A toy robot's upper arm is split lengthwise on the plane through its shoulder and elbow axes; design the half that receives the screws, 200,000 a year, fit for either arm. Measure x from the robot's centre and z from the shoulder's axis. The arm turns in an 11.5 mm hole through the body's wall, whose inner face is at x = 34.2, and in a 7.7 mm hole at x = 24.2 to 25.6. A rubber ring, 9 × 1.5 mm, must rub in the larger hole at x = 35.7 to hold the pose against about 50 mN m. The elbow's axis is at x = 55, z = −39. The forearm there is 16.9 mm wide and 9 mm in radius, with a 9.3 mm stub 1.9 mm long on each side, then 7 mm for another 2.3 mm, carrying a 7 × 1.5 mm ring. Its heel stops against the arm 9.6 mm above the elbow's axis. An ornament's 2.6 mm peg enters the elbow from outside. Two ST2.2 × 6.5 mm tapping screws come through the other half at x = 45.9, z = 3 and at x = 47.4, z = −13, and reach 5 mm past the split; round each, a 7.1 mm collar of that half stands 1 mm past the split.

Splitting the arm through both axes lets the forearm's stubs be laid in and trapped, so the elbow needs no pin. The half is injection moulded in ABS with a 1.5 mm wall.

At the shoulder a hollow stub runs inward. A 15.4 mm flange behind the body's wall keeps the arm from being pulled out, and a 7.6 mm end in the inner hole keeps it from tilting. The ring's groove is 9.2 mm across, so the ring measures 12.2 mm and is squeezed by 0.35 mm in its hole.

The fork leaves 17.4 mm for the forearm. Its cheeks are 6.3 mm thick, because each holds a 9.5 mm pocket for stub and ring. Small recesses above the pockets take out the thick plastic at the fork's root. On the right arm, the lower edge between the cheeks is the forearm's stop; on the left, the other half's edge is.

Two 4.5 mm posts rise to the seam for the screws. The shape is alike front and back, so turning it round serves the other arm.

The part in FreeCAD (millimetres):

```python
"""Upper arm post half."""

import math
import FreeCAD as App
import Part
from FreeCAD import Vector

FRONT = App.Placement(Vector(0, 0, 0), App.Rotation(Vector(1, 0, 0), 90))
SIDE = App.Placement(Vector(0, 0, 0), App.Rotation(Vector(1, 1, 1), 120))
ORIGIN = (0, 0)
WALL = 1.5
DRAFT = 1
BOSS_DRAFT = 0.6
PAST = 1.2  # how far a shell's hollow runs past its seam
GLUE_GAP = 0.05
PLAY = 0.1  # a side, on moulded pivots and seats
LEAD_IN = 0.3
PEG_D = 2.6
PEG_HOLE = PEG_D + 2 * GLUE_GAP
PILOT_D = 1.8
PILOT_MOST = 14
POST_D = 4.5
PARTITION_X = (24.2, 25.6)
STUB_D, STUB_BORE, STUB_FLANGE_D = 11.3, 5.6, 15.4
BEARING_X, FLANGE_T, RING_X = 34.2, 1.5, 35.7
JOURNAL_D = 7.6
JOURNAL_BORE = 4.6
JOURNAL_SHOULDER_D = 9.6
RING_CORD = 1.5
SHOULDER_GROOVE_D = 9.2
UPPER_ARM_ROWS = [(-29.4, 41, 69.6, 9.2), (-26.8, 41.6, 68.6, 9.3), (-25, 42.4, 63, 9.5), (-18.5, 39.9, 58.8, 10), (-8, 39.7, 52.4, 9.8), (9.5, 39.7, 52, 9.2)]
ARM_BEVEL = 2.6
UPPER_ARM_SCREWS = [(45.9, 3), (47.4, -13)]
ELBOW_X, ELBOW_DROP, FORK_R, FORK_GAP, FORK_W = 55, 39, 8.6, 17.4, 30
PIVOT_D, PIVOT_L, RING_SEAT_L = 9.3, 1.9, 2.3


def slope(degrees):
    return math.tan(math.radians(degrees))


def oblong(width, height, radius=0, at=ORIGIN):
    return [(at[0] + i * width / 2, at[1] + j * height / 2, radius) for i, j in ((1, -1), (1, 1), (-1, 1), (-1, -1))]


def outline(corners, inset=0):
    """A flat closed wire through corners (u, v, radius), moved inward by inset."""
    if sum(a[0] * b[1] - b[0] * a[1] for a, b in zip(corners, corners[1:] + corners[:1])) < 0:
        corners = corners[::-1]
    points = [Vector(corner[0], corner[1], 0) for corner in corners]
    turns = []
    for k, corner in enumerate(corners):
        come = (points[k] - points[k - 1]).normalize()
        go = (points[(k + 1) % len(points)] - points[k]).normalize()
        point = points[k] + Vector(-come.y - go.y, come.x + go.x, 0) * (inset / (1 + come.dot(go)))
        if len(corner) < 3 or not corner[2]:
            turns.append([point])
            continue
        radius = max(corner[2] - math.copysign(1, come.cross(go).z) * inset, min(corner[2], 0.45))
        half_turn = come.getAngle(go) / 2
        middle = point + (go - come).normalize() * (radius / math.cos(half_turn) - radius)
        reach = radius * math.tan(half_turn)
        turns.append([point - come * reach, middle, point + go * reach])
    edges = []
    for before, turn in zip(turns[-1:] + turns, turns):
        edges.append(Part.LineSegment(before[-1], turn[0]).toShape())
        if len(turn) == 3:
            edges.append(Part.Arc(*turn).toShape())
    return Part.Wire(edges)


def prism(corners, start, end, draft=DRAFT):
    """An outline drawn out from one depth to another behind the front plane, narrowing by draft."""
    wires = []
    for depth in (start, end):
        station = FRONT * App.Placement(Vector(0, 0, depth), App.Rotation())
        wires.append(outline(corners, (depth - start) * slope(draft)).transformed(station.toMatrix()))
    return Part.makeLoft(wires, True, True)


def turned(plane, at, profile, angle=360):
    """A round body from its profile (radius, depth, corner radius), which starts and ends on the axis or is closed."""
    upright = plane * App.Placement(Vector(at[0], at[1], 0), App.Rotation()) * SIDE
    face = Part.Face(outline(profile)).transformed(upright.toMatrix())
    return face.revolve(upright.Base, plane.Rotation.multVec(Vector(0, 0, 1)), angle)


def bevelled(u0, u1, depth, across, radius=0.8, draft=DRAFT):
    """The section of a half shell with bevelled shoulders."""
    lean = (depth - across) * slope(draft)
    return [(u0, 0), (u0 + lean, depth - across, radius), (u0 + across, depth, radius), (u1 - across, depth, radius), (u1 - lean, depth - across, radius), (u1, 0)]


def lofted(rows, inset=0):
    """One half of a split body through rows (place, section); its two ends lean in for draft."""
    wires = []
    for k, (place, section) in enumerate(rows):
        end = (k == 0) - (k == len(rows) - 1)
        drop = inset + PAST if inset else 0
        section = [(section[0][0], -drop), *section[1:-1], (section[-1][0], -drop)]
        station = App.Placement(Vector(0, 0, place + end * inset), App.Rotation(Vector(1, 0, 0), 180 - end * DRAFT))
        wires.append(outline(section, inset).transformed(station.toMatrix()))
    return Part.makeLoft(wires, True, True)


def common(first, other):
    return max(first.common(other).Solids, key=lambda solid: solid.Volume)


def cut(shape, tools):
    for tool in tools:
        shape = shape.cut(tool)
    return shape


def depth_to(body, at):
    """The depth at which a line from the seam leaves the body."""
    line = Part.makeLine(Vector(at[0], 0, at[1]), Vector(at[0], -30, at[1]))
    return max(-vertex.Y for vertex in line.common(body).Vertexes)


def pilot(at, end):
    """A tapered pilot hole with its lead-in."""
    r = PILOT_D / 2
    return turned(FRONT, at, [(0, -1), (r + LEAD_IN, -1), (r + LEAD_IN, 0), (r, LEAD_IN), (r - end * slope(BOSS_DRAFT), end), (0, end)])


def screw_posts(shell, spots, within):
    """Posts that rise from the wall of a shell to their tip, cored down to the wall."""
    walls = [depth_to(within, at) for at in spots]
    posts = []
    for at, wall in zip(spots, walls):
        length = wall + POST_D
        post = Part.makeCone(POST_D / 2, POST_D / 2 + length * slope(BOSS_DRAFT), length, Vector(at[0], 0, at[1]), Vector(0, -1, 0))
        posts.append(common(post, within))
    shell = shell.multiFuse(posts).removeSplitter()
    return cut(shell, [pilot(at, min(wall - WALL, PILOT_MOST)) for at, wall in zip(spots, walls)])


ELBOW_AT = (0, -ELBOW_DROP)


def upper_arm_body(inset=0):
    """The hollow stays out of the thin step over the fork."""
    step = UPPER_ARM_ROWS[2][2]
    return lofted([(z, bevelled(x0, min(x1, step) if inset > 0 else x1, depth, ARM_BEVEL, radius=1.8, draft=2 * DRAFT)) for z, x0, x1, depth in UPPER_ARM_ROWS], inset)


def fork_cheek(end):
    inner, outer = ELBOW_X + end * FORK_GAP / 2, ELBOW_X + end * FORK_W / 2
    top = UPPER_ARM_ROWS[0][0] + 1
    profile = outline([(-FORK_R + 0.2, top), (-FORK_R, -ELBOW_DROP - FORK_R, FORK_R - PLAY), (FORK_R, -ELBOW_DROP - FORK_R, FORK_R - PLAY), (FORK_R - 0.2, top)])
    station = App.Placement(Vector(30, 0, 0), SIDE.Rotation)
    across = Part.Face(profile.transformed(station.toMatrix())).extrude(Vector(50, 0, 0))
    return common(prism([(inner, top), (outer - end * 1.6, top), (outer, top - 3, 2), (outer, -60), (inner, -60)], 0, 12), across)


def upper_arm_openings():
    reach = FORK_GAP / 2 + PIVOT_L + RING_SEAT_L
    r, low, high = PIVOT_D / 2 + PLAY, ELBOW_X - reach - PLAY, ELBOW_X + reach + PLAY
    elbow = [(0, low - 0.15), (r, low), (r, high), (PEG_HOLE / 2, high + 0.1), (PEG_HOLE / 2, high + 5), (0, high + 5)]
    step, end = PARTITION_X[1] + WALL, UPPER_ARM_ROWS[-1][1] + 2
    stub = [(0, 20), (JOURNAL_BORE / 2, 20), (JOURNAL_BORE / 2, step), (STUB_BORE / 2, step + 1), (STUB_BORE / 2, end), (0, end)]
    return [turned(SIDE, ORIGIN, stub), turned(SIDE, ELBOW_AT, elbow)]


def upper_arm_shell():
    flange, groove = BEARING_X - PLAY, (RING_CORD + 0.6) / 2
    tip, shoulder = PARTITION_X[0] - 0.5, PARTITION_X[1] + 2 * PLAY
    stub = [(0, tip - 0.1), (JOURNAL_D / 2 - LEAD_IN, tip), (JOURNAL_D / 2, tip + LEAD_IN), (JOURNAL_D / 2, shoulder), (JOURNAL_SHOULDER_D / 2, shoulder + 0.05), (JOURNAL_SHOULDER_D / 2, flange - FLANGE_T - 0.1),
            (STUB_FLANGE_D / 2, flange - FLANGE_T), (STUB_FLANGE_D / 2, flange - 0.05), (STUB_D / 2, flange), (STUB_D / 2, RING_X - groove),
            (SHOULDER_GROOVE_D / 2, RING_X - groove + 0.05), (SHOULDER_GROOVE_D / 2, RING_X + groove - 0.05), (STUB_D / 2, RING_X + groove), (STUB_D / 2, UPPER_ARM_ROWS[-1][1] + 1), (0, UPPER_ARM_ROWS[-1][1] + 1)]
    shell = upper_arm_body().multiFuse([turned(SIDE, ORIGIN, stub, 180), fork_cheek(1), fork_cheek(-1)]).removeSplitter()
    shell = cut(shell, [upper_arm_body(WALL)])
    shell = cut(shell, upper_arm_openings())
    return cut(shell, [prism(oblong(2.8, 2.6, 0.6, (ELBOW_X + end * (FORK_GAP + FORK_W - 1) / 4, -31.4)), -1, 6.6) for end in (1, -1)])


def make_upper_arm_post_half():
    return screw_posts(upper_arm_shell(), UPPER_ARM_SCREWS, upper_arm_body(WALL / 2)).removeSplitter()


result = make_upper_arm_post_half()
Part.show(result)
```
